- Joins two earth wires, one from the supply and one to the machine, to the steel back of a switch box.
- Wires: copper or aluminium, 14 to 6 AWG, up to 4.7 mm across. They lie parallel to the back and are clamped with a hex key from the front.
- Back: painted 1.2 mm sheet with two bare M5 threads, 34 mm apart. Datum: midway between them, on the sheet.
- Screws into the back: M5 × 20 with 9.5 mm heads, over spring washers 10 mm across and 0.5 mm thick.
- Room about the datum: 54 mm along the line of the threads, 12 mm across, 30 mm high.
- The earth path must not rely on contact through paint.
- Damp air, no direct rain.
- 100,000 a year.

One section all along means the bar can be sawn from extruded stock: 10 × 15 mm, cut to 46 mm. 6061-T6 holds a thread and suits both wire metals; tin keeps the contact faces from oxidising.

Two 5.5 mm holes, 34 mm apart, pass the fixing screws. These carry the earth current into the bare threads of the back, so the paint under the bar does not matter.

Between them, two 5.5 mm cross bores take the wires, 11 mm apart and 4.5 mm above the back. That low position leaves 7.7 mm of M5 thread above each wire, about one and a half diameters, for a set screw worked from the front.

The M5 threads are tapped from the front and end in the wire bores. The floor under each wire stays whole, 1.75 mm thick, and backs the wire up. A flat-ended set screw stops a little short of the bottom of the round bore, so the thinnest wires need a pull test.

The model, in FreeCAD:

```python
"""Ground bar."""

import FreeCAD as App
import Part
from FreeCAD import Vector

M5 = 5
M5_HOLE = 5.5
BAR_L = 46
BAR_W = 10
BAR_H = 15
BAR_R = 0.5
BAR_FIX = 17
BAR_WIRE = 5.5
BAR_BORE = 5.5
BAR_WIRE_Z = 4.5
SIDES = (-1, 1)

wire_bores = [
    Part.makeCylinder(
        BAR_BORE / 2, BAR_W, Vector(s * BAR_WIRE, 0, BAR_WIRE_Z), Vector(0, d, 0)
    )
    for s in SIDES
    for d in SIDES
]

fix_holes = [
    Part.makeCylinder(M5_HOLE / 2, BAR_H, Vector(s * BAR_FIX, 0, 0)) for s in SIDES
]

screw_holes = [
    Part.makeCylinder(M5 / 2, BAR_H - BAR_WIRE_Z, Vector(s * BAR_WIRE, 0, BAR_WIRE_Z))
    for s in SIDES
]

bar = Part.makeBox(BAR_L, BAR_W, BAR_H, Vector(-BAR_L / 2, -BAR_W / 2, 0))
long_edges = [e for e in bar.Edges if abs(e.tangentAt(e.FirstParameter).x) > 0.99]
bar = bar.makeFillet(BAR_R, long_edges)
bar = bar.cut(fix_holes)
bar = bar.cut(wire_bores)
bar = bar.cut(screw_holes)

result = bar
Part.show(result)
```
